A ball screw's fixed bearings must not shift in their housing when the axis reverses. This part holds their outer rings down.

Datum: screw axis, and the exposed face of the bearing pair.
- The pair is 28 mm outside and stands 0.6 mm proud of its seat. Its outer ring can be pressed from 23.2 to 28 mm diameter; the inner ring turns.
- A lock nut 11 mm long turns on the screw against the inner ring, 20.8 mm across its corners.
- Four M4 screws on a 26 mm square come through the housing from the far side. They end 6 mm beyond the pair's face.
- The part sits in a bore of 50 mm. A turning coupling starts 15 mm from the pair's face.
- Peak thrust is 1077 N, either way.
- Indoors, lightly greased; 60 a year.

The part has to press on a ring only 2.4 mm wide and let a nut spin inside it. A bore of 24 mm does both: it clears the nut's corners by 1.6 mm all round and still bears on 2 mm of the outer ring.

The screws arrive from the other side, so the cap itself carries the threads. At 6 mm thick it uses the whole length that the screws offer, and it stays 9 mm short of the coupling. The peak thrust puts 1077 / 4 = 270 N on each M4, which is light for 6 mm of thread in 6061-T6. The screws must be tightened beyond that, or the rings shift at each reversal. 1 N m gives about 1 / (0.2 x 0.004) = 1250 N each, 5000 N in all. The screws pull 4.1 mm outside the ring's push, and the cap is only 5 mm wide between its bore and each side: 1250 x 4.1 / (5 x 6 x 6 / 6) = 171 MPa there, under the 240 MPa at which 6061-T6 may yield. The usual 3 N m for an M4 would make it over 500 MPa and dish the cap, so the assembly drawing has to call for 1 N m.

The outline is a 34 mm square with 4 mm corners. Its corners reach 22.4 mm from the axis, inside the bore's 25. The face is flat, with no spigot, so the cap touches only the bearing and the 0.6 mm stays open. It is milled from a sawn block and anodised.

CAD program (CadQuery, mm):

```python
"""Y bearing cap. Here Z runs along the screw, from the pair's exposed face toward the coupling."""

import cadquery as cq

FIXED = (12, 28, 16)  # bore, outside, width of the pair
CAP = (26, 4, 50)  # between its screws, screw, the chamber that it sits in
CAP_T = 6

pitch, d, _ = CAP
cap = (
    cq.Workplane("XY")
    .rect(pitch + 2 * d, pitch + 2 * d)
    .extrude(CAP_T)
    .edges("|Z")
    .fillet(d)
    .cut(cq.Workplane("XY").circle(FIXED[1] / 2 - 2).extrude(CAP_T))
    .cut(cq.Workplane("XY").rarray(pitch, pitch, 2, 2).circle(d / 2).extrude(CAP_T))
)

result = cap
```
